Current must pass from a breaker's moving contact stem to a fixed terminal without holding the stem back. The datum is the stem's lower end, contacts open, on the stem's axis.

- **Stem:** 28 mm round, with an M12 stud pointing down. A nut clamps the link to it with 17 kN. The stem rises 9 mm on closing.
- **Terminal:** a tongue that begins 23 mm behind the axis. Its flat underside is 36 mm below the datum, and all above it is filled. Two M8 threads open downward, 33 mm behind the axis and 11 mm to either side.
- **Access:** a 29 mm washer, the nut's spanner and a 22 mm rod come up along the axis.
- **Room:** a round cavity, 94 mm at its narrowest, entered from below.
- **Current:** 1250 A, at 3.5 A/mm² or less; 31.5 kA for 4 s.
- **Life:** 10,000 operations.
- **Number:** 6,000 a year.

The link must be thick for the current and limp for the motion. I stack eighty copper foils of 0.1 mm and press-weld them only at the two pads. A solid strip of the same 8 mm would be 80² = 6400 times stiffer.

The stack forms a U lying on its side, 44 mm high, with its bend in front. About 95 mm of loose foil takes up the 9 mm of travel. The upper pad has a 13 mm hole for the stud and ends 16 mm behind the axis, as the room above the tongue is filled. The lower pad lies under the tongue, with two 9 mm holes.

A 32 mm window in the lower leg lets washer, spanner and rod through. Beside it (84 - 32) x 8 = 416 mm² remains, so the density is 1250 / 416 = 3.0 A/mm². The outline is trimmed to 90 mm round to pass up the cavity, and the pads are silver-plated.

CAD program (build123d, mm):

```python
"""Flexible link. Eighty copper foils of 0.1, welded solid at both pads and loose for 95 between them; its origin is the end of the moving stem."""

import math
from build123d import *

LOWER_Z = 237
STEM_Z = 271
FOIL_W, FOIL_T, FOIL_PLAN_D, FOIL_PAD, FOIL_WINDOW_D = 84, 8, 90, 16, 32
TONGUE_DROP = 2
FOIL_SCREWS = [(-11, 33), (11, 33)]
CONICAL_WASHER = (29, 13, 3)
TONGUE_Z = LOWER_Z - TONGUE_DROP
CLEARANCE = {3: 3.4, 4: 4.5, 5: 5.5, 6: 6.6, 8: 9, 10: 11, 12: 13.5}  # holes for screws, ISO 273 medium


def polar(radius, angle, centre=(0, 0)):
    return (centre[0] + radius * math.cos(math.radians(angle)), centre[1] + radius * math.sin(math.radians(angle)))


def heading(p, q):
    return math.degrees(math.atan2(q[1] - p[1], q[0] - p[0]))


CUT = Mode.SUBTRACT
UP = (Align.CENTER, Align.CENTER, Align.MIN)


def outline(points):
    """A face through corners (u, v) or (u, v, radius)."""
    corners = []
    for before, here, after in zip(points[-1:] + points[:-1], points, points[1:] + points[:1]):
        p = Vector(here[:2])
        if len(here) < 3:
            corners.append((p, None, p))
            continue
        a, b = (Vector(before[:2]) - p).normalized(), (Vector(after[:2]) - p).normalized()
        half = math.acos(a.dot(b)) / 2
        run = here[2] / math.tan(half)
        corners.append((p + a * run, p + (a + b).normalized() * here[2] * (1 / math.sin(half) - 1), p + b * run))
    edges = []
    for (start, middle, end), following in zip(corners, corners[1:] + corners[:1]):
        if middle is not None:
            edges.append(Edge.make_three_point_arc(start, middle, end))
        if (following[0] - end).length > 1e-6:
            edges.append(Edge.make_line(end, following[0]))
    return Face(Wire(edges))


def oblong(u0, u1, v0, v1, radius=0):
    return outline([(u, v, radius) if radius else (u, v) for u, v in ((u0, v0), (u1, v0), (u1, v1), (u0, v1))])


def hull(p, r, q, s):
    """Two circles and the tangents between them: the outline of a link or lever."""
    along = heading(p, q)
    out = math.degrees(math.acos((r - s) / math.dist(p, q)))
    a, b, c, d = polar(r, along - out, p), polar(s, along - out, q), polar(s, along + out, q), polar(r, along + out, p)
    return Face(Wire([Edge.make_line(a, b), Edge.make_three_point_arc(b, polar(s, along, q), c), Edge.make_line(c, d), Edge.make_three_point_arc(d, polar(-r, along, p), a)]))


def slab(face, start, end, mode=Mode.ADD, on=Plane.XY):
    """Extrudes a sketch from start to end along the normal of its plane."""
    extrude(on.offset(start) * face, amount=end - start, dir=on.z_dir, mode=mode)


def disc(d, start, end, *places, mode=Mode.ADD, on=Plane.XY):
    with Locations(*[on.location * Pos(u, v, start) for u, v in places or [(0, 0)]]):
        Cylinder(d / 2, end - start, align=UP, mode=mode)


low, t = TONGUE_Z - FOIL_T - STEM_Z, FOIL_T
bend, far = (-FOIL_PAD, low / 2), (FOIL_PLAN_D, low / 2)
with BuildPart() as part:
    slab(hull(bend, -low / 2, far, -low / 2), -FOIL_W / 2, FOIL_W / 2, on=Plane.YZ)
    slab(hull(bend, -low / 2 - t, far, -low / 2 - t), -FOIL_W, FOIL_W, CUT, Plane.YZ)
    slab(oblong(-FOIL_W, FOIL_W, FOIL_PAD, FOIL_PLAN_D), -t, 0, CUT)
    disc(FOIL_PLAN_D, low, 0, mode=Mode.INTERSECT)
    disc(CONICAL_WASHER[1], -t, 0, mode=CUT)
    disc(FOIL_WINDOW_D, low, low + t, mode=CUT)  # box spanner and rod pass here
    disc(CLEARANCE[8], low, low + t, *FOIL_SCREWS, mode=CUT)

result = part.part
```
